- Rear bearing carrier of a small servo motor; it also holds the brake and the resolver.
- Datum: rear face of the motor case (420 stainless, bore 34.97 mm); depths to the rear, y up, x to the right as seen from the front; angles run from x towards y.
- Rotor bearing 5 × 11 × 5 at depth 0 to 5, sliding, with a spring washer 0.8 mm high behind it.
- Brake: 28 mm wide, seated 1 mm ahead of the datum; M2 screws on an 11.5 mm radius at 30, 150 and 270°. Torque 0.16 N m.
- Pin in the case: 2 mm, 19.2 mm from the axis at 20°, standing 2 mm out.
- Resolver stator: 20.32 mm wide, 16 mm long, front at depth 7.3, clocked by a 2 mm pin at (0, 9). M2 screws on a 12.4 mm radius, at the brake's angles, hold it from behind through a clamp ring on 8 mm spacers, whose tabs spring 0.3 mm. The resolver's rotor, 13 mm wide, is screwed to the shaft's end.
- Rear cap: 38 mm bore, presses at depth 2.5.
- Two sensor wires pass at x = -15.7.
- -60 to +200 °C; 200 a year.

Bearing, brake and resolver must share the rotor's axis, so one turned piece carries all three. It is 420 stainless like the case, and the fit between them doesn't change with heat.

A pilot of 34.94 mm enters the case by 1 mm. The 37.97 mm collar behind it is 2.5 mm thick and is clamped between case and cap, so the shield needs no screws of its own and slides off for service, once the resolver's rotor is off the shaft: at 13 mm it doesn't pass the shield's 8.4 mm hole. A notch over the case pin takes the brake's torque, only 0.16 / 0.0192 = 8.3 N.

The bearing seat is 11.015 mm, loose enough for the washer to push the ring along. It is 6.8 mm deep: 1 mm pilot, 5 mm bearing, 0.8 mm washer. Pilot and seat are turned in one chucking.

From the rear, a seat of 20.35 × 7.7 mm takes the resolver, with 1.5 mm of wall left between the two. M2 threads for brake and resolver go in from opposite ends. A 4 mm notch lets the sensor wires by.

The model, in FreeCAD:

```python
"""Rear shield.

The origin is on the axis, in the pilot's front face, 1 mm ahead of the case's rear face. z points to the front, so depth d lies at z = -1 - d; y is up.
"""

import math
import FreeCAD as App
import Part
from FreeCAD import Vector

FIT = 0.03  # play of a pilot; it comes off the shield's pilot and collar, and is added to the resolver's seat
BOND = 0.02  # holes for bonded pins are reamed so much over size
SEAT_PLAY = 0.015  # on the bearing's seat, where the ring must slide
LEAD = 0.3  # lead-in of bores, spigots and shaft ends
PITCH = {2: 0.4, 2.5: 0.45, 3: 0.5, 4: 0.7}
B685 = (5, 11, 5)
RING_PIN_D = 2
RING_NOTCH = RING_PIN_D + 0.1
STATOR_D = 35
BRAKE_R = 11.5
BRAKE_THREAD = 4.8
CASE_BORE = STATOR_D - 0.03  # the case is shrunk on the motor's stator; the shield's pilot enters the same bore with play
LOCK_ANGLE = 20
SHIELD_PIN_R = 19.2
RESOLVER_D = 20.32
RESOLVER_L = 16
SHIELD_PILOT_L, COLLAR_D, COLLAR_T, SHIELD_D, SHIELD_L = 1, 38, 2.5, 29, 16
SHIELD_LIP = 8.4
WAVE_H = 0.8
SHIELD_STEPS = [(CASE_BORE - FIT, SHIELD_PILOT_L, LEAD), (COLLAR_D - FIT, COLLAR_T, LEAD), (SHIELD_D, SHIELD_L - SHIELD_PILOT_L - COLLAR_T, LEAD)]
SHIELD_SEAT = SHIELD_PILOT_L + B685[2] + WAVE_H
WIRE_NOTCH_W = 4
WIRE_NOTCH_IN = 14.9
RESOLVER_PIN = (0, 9)
RESOLVER_PIN_IN = 4.5
CLAMP_R = 12.4
CLAMP_THREAD = 4.4
SPACER_L = 8
TAB_SPRUNG = 0.3
RESOLVER_SEAT = RESOLVER_L - SPACER_L - TAB_SPRUNG
TRIO = (30, 150, 270)  # angles of the brake's and the clamp's screws
TO_FRONT = Vector(0, 0, 1)
TO_REAR = Vector(0, 0, -1)


def polar(radius, angle, z):
    return Vector(radius * math.cos(math.radians(angle)), radius * math.sin(math.radians(angle)), z)


def bore(body, start, direction, d, depth, lead=0.0):
    body = body.cut(Part.makeCylinder(d / 2, depth, start, direction))
    if lead:
        body = body.cut(Part.makeCone(d / 2 + lead, d / 2, lead, start, direction))
    return body


def core_depth(d, depth):
    return depth + 2 * PITCH[d]


def tapped(body, start, direction, d, depth):
    body = bore(body, start, direction, d, depth)
    return bore(body, start, direction, d - PITCH[d], core_depth(d, depth))


def step_ends(steps):
    """z at the front of each step of a shaft, and at its rear end."""
    return [-sum(step[1] for step in steps[:k]) for k in range(len(steps) + 1)]


def shaft_points(steps):
    """Radius and z along a stepped shaft; a step's chamfer goes on those of its corners that stand out."""
    ends, points = step_ends(steps), []
    for k, (d, _, c) in enumerate(steps):
        before = steps[k - 1][0] if k else 0
        after = steps[k + 1][0] if k + 1 < len(steps) else 0
        points += [(d / 2 - c, ends[k]), (d / 2, ends[k] - c)] if c and d - before > 2 * c else [(d / 2, ends[k])]
        points += [(d / 2, ends[k + 1] + c), (d / 2 - c, ends[k + 1])] if c and d - after > 2 * c + 0.2 else [(d / 2, ends[k + 1])]
    return points


def shaft_section(steps):
    """The section lies on the -x side, so that the seam of the revolved faces falls in the wire notch."""
    points = shaft_points(steps)
    outline = [(0, 0), *points, (0, points[-1][1]), (0, 0)]
    return Part.Face(Part.makePolygon([Vector(-r, 0, z) for r, z in outline]))


def bar_outline(start, end, width):
    """A rounded bar along x."""
    r = width / 2
    a, b = start + r, end - r
    edges = [
        Part.LineSegment(Vector(a, -r, 0), Vector(b, -r, 0)),
        Part.Arc(Vector(b, -r, 0), Vector(end, 0, 0), Vector(b, r, 0)),
        Part.LineSegment(Vector(b, r, 0), Vector(a, r, 0)),
        Part.Arc(Vector(a, r, 0), Vector(start, 0, 0), Vector(a, -r, 0)),
    ]
    return Part.Face(Part.Wire([edge.toShape() for edge in edges]))


def wire_notch_outline():
    return bar_outline(-COLLAR_D / 2 - 5, -WIRE_NOTCH_IN, WIRE_NOTCH_W)


def pin_notch_outline():
    outline = bar_outline(SHIELD_PIN_R - RING_NOTCH / 2, COLLAR_D / 2 + 4, RING_NOTCH)
    return outline.rotated(Vector(0, 0, 0), Vector(0, 0, 1), LOCK_ANGLE)


shield = shaft_section(SHIELD_STEPS).revolve(Vector(0, 0, 0), Vector(0, 0, 1), 360)
shield = bore(shield, Vector(0, 0, 0), TO_REAR, B685[1] + SEAT_PLAY, SHIELD_SEAT, LEAD)
shield = bore(shield, Vector(0, 0, 0), TO_REAR, SHIELD_LIP, SHIELD_L)
shield = bore(shield, Vector(0, 0, -SHIELD_L), TO_FRONT, RESOLVER_D + FIT, RESOLVER_SEAT, LEAD)
for a in TRIO:
    shield = tapped(shield, polar(BRAKE_R, a, 0), TO_REAR, 2, BRAKE_THREAD)
for a in TRIO:
    shield = tapped(shield, polar(CLAMP_R, a, -SHIELD_L), TO_FRONT, 2, CLAMP_THREAD)
shield = bore(shield, Vector(*RESOLVER_PIN, RESOLVER_SEAT - SHIELD_L), TO_FRONT, RING_PIN_D + BOND, RESOLVER_PIN_IN + 0.2)
for notch in (wire_notch_outline(), pin_notch_outline()):
    shield = shield.cut(notch.extrude(Vector(0, 0, -SHIELD_L)))

result = shield
Part.show(result)
```
